- Holds one board camera and its lens, aimed at the tip of an adhesive nozzle. 450 a year.
- Datum: nozzle axis on the housing's flat top face, y towards the camera, z up.
- Aim: the camera board's front face is centred at (0, 47, 4.5), and the view leans 20° in towards the nozzle.
- Camera: 26 mm square, four M2 screws on a 22 mm square; its parts stand 2.6 mm towards the lens.
- Lens: M12 x 0.5, 8.5 mm of thread starting 7.7 mm in front of the board; focus travel 1 mm each way; lock ring 16 mm wide, 2 thick.
- Housing: opening 28.4 mm wide, y 27.5 to 67.5. M3 threads at (±17.2, 47); 2.5 mm dowels, 2.5 proud, at (±17.2, 39).
- Room: 40.2 mm wide above the face; a board lies 13.4 mm below it, with a 19 mm hole for the lens at (0, 40.5).
- Shock of 15 g on about 25 g. Stray light inside must be kept down.

Aim and focus both hang on this piece, so the camera's face and the lens thread are milled on one axis. The two lugs follow on an angle plate, which puts the 20° into the seat and leaves the housing's face flat. It is 6061, anodised black against stray light.

The body is 28 mm square and drops into the opening with 0.2 mm each side. Lugs 3 mm thick reach out to 39.6 mm, under the 40.2 mm limit. Each has a hole for a dowel and one for a screw, so the dowels place the seat and the screws only clamp it. The shock is under 4 N.

A pocket 20 mm square and 4.5 mm deep clears the sensor and the parts round it. A 16 mm nose lengthens the lens thread to 8 mm, of which the lens fills 4.8 mm. Past the lock ring 1.7 mm stays free, which covers the focus travel.

CAD program (FreeCAD, mm):

```python
"""Camera seat."""

import math
import FreeCAD as App
import Part
from FreeCAD import Vector

TOOL_R = 3.5  # inside corners that a 6 mm cutter leaves
TAP_DRILL = {2: 1.6, 3: 2.5, 4: 3.3, 5: 4.2, 12: 11.5}
CLEAR = {2: 2.4, 3: 3.4, 5: 5.5}
M2_THREAD, M2_DRILL = 4.6, 5.4
TILT, CAMERA_Y, CAMERA_Z = 20, 47, 4.5  # the optical axis meets the nozzle's axis 125 below the housing's face
SEAT_W = 28
SEAT_T = 8.5
SEAT_CORNER = 2
NOSE_D, NOSE_END, SENSOR_ROOM, SENSOR_ROOM_DEPTH = 16, 12.5, 20, 4.5
LUG_SPAN, LUG_R, LUG_W, LUG_T = 39.6, 2, 19.5, 3  # the lugs bear on both sides of the camera's centre of mass
LUG_X, LUG_Y, LUG_DOWEL_Y = 17.2, 47, 39  # a screw and a dowel in each lug
SEAT_DOWEL_D = 2.5
SEAT_DOWEL_PLAY = 0.05
CAMERA_HOLES = 22
LENS_THREAD = 12  # S-mount, M12 x 0.5
OPTICAL = App.Placement(Vector(0, CAMERA_Y, CAMERA_Z), App.Rotation(Vector(1, 0, 0), -TILT))  # the camera's coordinates, from the brief's datum
LUG_PLANE = OPTICAL.inverse()  # the mounting face, as a camera seat sees it


def pair(x, y):
    return [(-x, y), (x, y)]


LUG_SCREWS = pair(LUG_X, LUG_Y)
LUG_DOWELS = pair(LUG_X, LUG_DOWEL_Y)
CAMERA_SCREWS = [p for y in (-1, 1) for p in pair(CAMERA_HOLES / 2, y * CAMERA_HOLES / 2)]


def round_corners(shape, radius, corners):
    """Fillet the upright edges that stand at the given corners."""
    edges = [
        e for e in shape.Edges
        if any(math.hypot(e.CenterOfMass.x - x, e.CenterOfMass.y - y) < 0.01 for x, y in corners)
    ]
    return shape.makeFillet(radius, edges)


def seat_body():
    """A camera seat with its two lugs, seen along the optical axis."""
    seat, lug = SEAT_W / 2, LUG_SPAN / 2
    lug_top = LUG_W - seat
    points = [
        (-lug, -seat), (lug, -seat), (lug, lug_top), (seat, lug_top),
        (seat, seat), (-seat, seat), (-seat, lug_top), (-lug, lug_top),
    ]
    outline = Part.makePolygon([Vector(x, y, -SEAT_T) for x, y in points + points[:1]])
    body = Part.Face(outline).extrude(Vector(0, 0, SEAT_T))
    body = round_corners(body, TOOL_R, pair(seat, lug_top))
    body = round_corners(body, SEAT_CORNER, pair(seat, seat))
    return round_corners(body, LUG_R, pair(lug, -seat) + pair(lug, lug_top))


def sensor_room():
    half = SENSOR_ROOM / 2
    room = Part.makeBox(SENSOR_ROOM, SENSOR_ROOM, SENSOR_ROOM_DEPTH, Vector(-half, -half, -SENSOR_ROOM_DEPTH))
    return round_corners(room, TOOL_R, pair(half, -half) + pair(half, half))


def blind_hole(d, depth):
    """A drilled hole with its 140 degree point, from z = 0 down."""
    profile = Part.makePolygon([
        Vector(0, 0, 0),
        Vector(0, 0, -depth - d / 2 * math.tan(math.radians(20))),
        Vector(d / 2, 0, -depth),
        Vector(d / 2, 0, 0),
        Vector(0, 0, 0),
    ])
    return Part.Face(profile).revolve(Vector(0, 0, 0), Vector(0, 0, 1), 360)


def tapped_hole(d, thread, drilled):
    thread_hole = Part.makeCylinder(d / 2, thread, Vector(0, 0, -thread))
    return blind_hole(TAP_DRILL[d], drilled).fuse(thread_hole).removeSplitter()


def make_camera_seat():
    """About the optical axis; the camera lies on z = 0, and the lugs set its tilt."""
    nose = Part.makeCylinder(NOSE_D / 2, NOSE_END, Vector(0, 0, -NOSE_END))
    seat = seat_body().fuse(nose).removeSplitter()

    # the lugs, cut to their thickness along the tilted mounting face
    for bottom in (-SEAT_W, LUG_T):
        for x, y in pair(SEAT_W, CAMERA_Y):
            waste = Part.makeBox(SEAT_W, 2 * SEAT_W, SEAT_W, Vector(x - SEAT_W / 2, y - SEAT_W, bottom))
            seat = seat.cut(waste.transformed(LUG_PLANE.toMatrix()))

    lug_holes = [Part.makeCylinder(CLEAR[3] / 2, LUG_T, Vector(x, y, 0)) for x, y in LUG_SCREWS]
    lug_holes += [
        Part.makeCylinder((SEAT_DOWEL_D + SEAT_DOWEL_PLAY) / 2, LUG_T, Vector(x, y, 0)) for x, y in LUG_DOWELS
    ]
    for hole in lug_holes:
        seat = seat.cut(hole.transformed(LUG_PLANE.toMatrix()))

    seat = seat.cut(sensor_room())
    seat = seat.cut(Part.makeCylinder(LENS_THREAD / 2, NOSE_END, Vector(0, 0, -NOSE_END)))  # S-mount, M12 x 0.5

    m2_hole = tapped_hole(2, M2_THREAD, M2_DRILL)
    for x, y in CAMERA_SCREWS:
        seat = seat.cut(m2_hole.translated(Vector(x, y, 0)))
    return seat.removeSplitter()


result = make_camera_seat()
Part.show(result)
```
